We need the tail fin of a 53 g toy jet that flies on four rotors. Two go on each aircraft, 200,000 a year, and the same piece must fit left and right.

Measure from the middle of the fin's slot, at the level of its seat. The slot in the foam body is 30.1 mm long, 4.1 wide and 1.6 deep. The flat seat round it is 48 mm long and 8 wide. A rotor duct of 24 mm radius has its centre 30.5 mm inboard and 3.5 mm aft, and the fin must stay out of it. There is 29 mm of height above the seat.

The body has panel lines 0.7 mm wide and 0.5 deep, and the fin should match. It gets knocked against walls: count on 5.2 N sideways at its top. Dry rooms only.

A fin that is hit this often should give and spring back, so I mould it in the body's foam, in a shut mould, lying on its side. Both flanks then carry their panel lines in the direction of pull, and the two lines that start at the top run on over the edge. The front line does not: its cut through the edge stops 0.3 mm short of the foam, and must reach 1.14 mm further in to match.

It is 5 mm thick, which leaves about 4 mm to the duct. The root is 43.5 mm long and the top stands 20.5 mm over the seat, swept aft like a jet's. At the root 5.2 N gives 5.2 × 20.5 = 107 N mm on 43.5 × 5²/6 = 181 mm³, or 0.6 MPa; recovery from that is to be tested.

A tenon of 30 x 4 x 1.5 mm sets the place and leaves 0.05 to 0.1 mm all round for glue. The shoulders round it rest on the seat and keep the fin upright. They must be glued to the seat too: the 0.6 MPa counts on the whole root, and the tenon alone, with 30 × 4²/6 = 80 mm³, would take 107 / 80 = 1.3 MPa. Edges above the seat are rounded to 1 mm. The fin is symmetrical about its middle plane, so one mould serves both sides.

The model, in CadQuery:

```python
"""Fin. Drawn in its place on the aircraft along x (forward) and z (up), about y = 0. The middle of the slot, at the level of the seat, lies at x = -46, z = 35.5."""

import math

import cadquery as cq

DRAFT = 1
FIN_T = 5
FIN_SEAT_Z = 35.5
FIN = [(-67, 35.5, 0), (-70.5, 56, 2), (-44, 56, 9), (-27, 39.5, 0), (-23.5, 35.5, 0)]  # x, z, corner radius
FIN_SEAMS = [[(-61.5, 57), (-61.5, 50), (-58, 38)], [(-49.5, 57), (-49.5, 50), (-43, 38)], [(-26, 41.5), (-30, 38)]]
FIN_TENON, FIN_TENON_DEPTH = (-61, -31), 1.5
SEAM_W, SEAM_DEPTH = 0.7, 0.5


def seam_lines(lines, width=SEAM_W):
    """Strips of that width along open polylines."""
    strips = cq.Sketch()
    for line in lines:
        for a, b in zip(line, line[1:]):
            angle = math.degrees(math.atan2(b[1] - a[1], b[0] - a[0]))
            strips = strips.push([((a[0] + b[0]) / 2, (a[1] + b[1]) / 2)]).slot(math.dist(a, b), width, angle)
    return strips.clean()


def tenon():
    """The fin's tenon."""
    outline = cq.Sketch().rect(FIN_TENON[1] - FIN_TENON[0], FIN_T - 1).vertices().fillet(0.5)
    return (
        cq.Workplane("XY", origin=(sum(FIN_TENON) / 2, 0, FIN_SEAT_Z))
        .placeSketch(outline)
        .extrude(-FIN_TENON_DEPTH, taper=DRAFT)
    )


fin = (
    cq.Workplane("XZ")
    .workplane(offset=-FIN_T / 2)
    .polyline([c[:2] for c in FIN])
    .close()
    .extrude(FIN_T)
)
for x, z, radius in FIN:
    if radius:
        fin = fin.edges(cq.selectors.NearestToPointSelector((x, 0, z))).fillet(radius)
fin = fin.faces("|Y").edges("not <Z").fillet(1)
fin = fin.union(tenon())

for side in (1, -1):
    fin = fin.cut(
        cq.Workplane("XZ")
        .workplane(offset=side * (FIN_T / 2 - SEAM_DEPTH))
        .placeSketch(seam_lines(FIN_SEAMS))
        .extrude(side)
    )

# the two seams at the top run on over the edge
over_edge = seam_lines([[(x, z), (x, z - 1.5)] for (x, z), *_ in FIN_SEAMS[:2]])
fin = fin.cut(cq.Workplane("XZ").workplane(offset=-FIN_T).placeSketch(over_edge).extrude(2 * FIN_T))

result = fin
```
